Design the holder that keeps a wearer's thumb against the cloth of an air-driven therapy glove, just behind the pocket for the thumb's tip.

- It goes on the palm side of a cloth strip 35 mm wide, in a stretch 12.7 mm long between the middles of two hard seats.
- These seats, 14 mm wide, are fixed on the strip's other face. Their middle line lies 15 mm from one edge of the strip and 20 mm from the other. Sewing must stay 2 mm clear of them.
- The thumb is about 69 mm round here. It slides lengthwise by a few millimetres as it bends, while the cloth stretches.
- When suction opens the hand, the thumb pulls away from the cloth with up to 7 N.
- Worn on bare skin for half an hour at a time.
- One a glove, 20,000 gloves a year.

The thumb has to slide through, so this is an open loop with the same section all along. It is 12 mm long, to suit its 12.7 mm stretch of the strip.

It is made of 1 mm stretch jersey, shaped over a form. Inside it measures 21 x 16 mm, with upper corners of 9.5 mm radius. That is about 66 mm round, 5% less than the thumb: enough tension to hold it against the cloth, while the jersey gives as the thumb slides.

At each side a flange lies flat on the strip for 6 mm, out to its edge. With 21 mm of room and two 1 mm walls, that fills the strip's 35 mm. On the narrow side the flange starts 9 mm from the seats' middle line, 2 mm clear of them; on the other side there is more room.

The 7 N pull is shared by two seams of 12 mm, about 0.3 N per mm. Their ends are bar-tacked, as peeling would start there.

The part in FreeCAD (millimetres):

```python
"""Thumb loop, drawn palm side up: z = 0 is the strip's palm face, and x = 0 the middle of its width, 2.5 from the seats' middle line."""

import FreeCAD as App
import Part
from FreeCAD import Vector
import math

JERSEY, LOOP_WIDTH = 1, 12  # stretch pockets and loops on the palm side
ALLOWANCE = 6  # their flange lies flat on the strip for this width, from the stitch line to the edge, which is overcast with the edging
FLANGE_BEND = 1  # at the flange
STRIP_HALF = 15  # on a digit: a zipper foot sews the pocket on 2 clear of the seats; the strip lies flat here, and its edges don't droop

# The room for a digit in the loop, about 5% less in girth than a size L digit
width = STRIP_HALF + 20 - 2 * (ALLOWANCE + JERSEY)
depth = 16


def arc(x, z, radius, start, end):
    """In the section's plane, about (x, z), between two angles in degrees."""
    points = [Vector(x + radius * math.cos(math.radians(a)), -LOOP_WIDTH / 2, z + radius * math.sin(math.radians(a)))
              for a in (start, (start + end) / 2, end)]
    return Part.Arc(*points).toShape()


def line(x1, z1, x2, z2):
    return Part.makeLine(Vector(x1, -LOOP_WIDTH / 2, z1), Vector(x2, -LOOP_WIDTH / 2, z2))


inside = width / 2
outside = inside + JERSEY
edge = outside + ALLOWANCE
top = depth + JERSEY
shoulder = top - (outside - 1)  # height of the middle of the round corners

half = [
    arc(1, shoulder, inside - 1, 90, 0),
    line(inside, shoulder, inside, FLANGE_BEND),
    arc(inside + FLANGE_BEND, FLANGE_BEND, FLANGE_BEND, 180, 270),
    line(inside + FLANGE_BEND, 0, edge, 0),
    line(edge, 0, edge, JERSEY),
    line(edge, JERSEY, outside, JERSEY),
    line(outside, JERSEY, outside, shoulder),
    arc(1, shoulder, outside - 1, 0, 90),
]
other_half = [e.mirror(Vector(0, 0, 0), Vector(1, 0, 0)) for e in half]
middle = [line(-1, depth, 1, depth), line(-1, top, 1, top)]

section = Part.Face(Part.Wire(Part.sortEdges(half + other_half + middle)[0]))
piece = section.extrude(Vector(0, LOOP_WIDTH, 0))

result = piece
Part.show(result)
```
